The rotor core of a servo motor is a 66 mm stack of 132 sheets, in two rows of 66. Each row carries eight magnets, and the rows must stand 7.5° apart to cancel cogging. We want one sheet for both.

From the shaft's axis:
- Shaft: ground to 35.05, with a keyway 4.98 wide whose floor lies at 15.5.
- Magnets: flat base 24 wide, 4 thick in the middle, 1.4 at the edges, bonded on. Their crowns lie at radius 38.3, under a glass-fibre band.
- Stator: the bore's slug, left over from punching the stator sheet in 0.5 mm electrical steel, is free for use up to 76 mm across.

The sheets pass 42 N m to the shaft at the peak and turn at up to 4000 rpm. 2,640,000 a year.

Using the stator's slugs costs no extra steel, so the sheet is the same 0.5 mm M400-50A and stays within 76: it is 74.4 across. A compound die cuts bore and outline in one stroke, which keeps them concentric.

Eight flats lie at 34.3, the magnets' crown radius less their 4 mm. Each is 24.1 wide. The round outline left between them stands about 0.9 above the flats' edges, so it places the magnets sideways.

A tab 4.9 wide enters the keyway and stops at 15.8, 0.3 off its floor. It sits 3.75° from a magnet's centre. Turned over, the sheet moves its magnets by twice that, the 7.5° wanted.

The bore is 35.00, for a shrink fit 0.05 tight. The tabs alone could bear the peak: 2.5 kN over 66 x 1.5 mm is 25 MPa.

CAD program (FreeCAD, mm):

```python
"""Rotor lamination."""

import FreeCAD as App
import Part
from FreeCAD import Vector

CORE_SEAT = 35
STATOR_SHEET = 0.5
POLES, SKEW, ROTOR_SHEET, ROTOR_D, MAGNET_SEAT, TAB_W, TAB_TIP = 8, 7.5, STATOR_SHEET, 74.4, 34.3, 4.9, 15.8
MAGNET_W = 24
MAGNET_T = 4


def rotor_lamination():
    """The key tab lies toward +X, half the skew off a pole: the second row is the first turned over."""
    sheet = Part.makeCylinder(ROTOR_D / 2, ROTOR_SHEET)
    width = MAGNET_W + 0.1
    seat = Part.makeBox(2 * MAGNET_T, width, ROTOR_SHEET, Vector(MAGNET_SEAT, -width / 2, 0))
    for i in range(POLES):
        sheet = sheet.cut(seat.rotated(Vector(0, 0, 0), Vector(0, 0, 1), SKEW / 2 + i * 360 / POLES))
    sheet = sheet.cut(Part.makeCylinder(CORE_SEAT / 2, ROTOR_SHEET))
    tab = Part.makeBox(TAB_W, TAB_W, ROTOR_SHEET, Vector(TAB_TIP, -TAB_W / 2, 0))
    return sheet.fuse(tab).removeSplitter()


lamination = rotor_lamination()

result = lamination
Part.show(result)
```
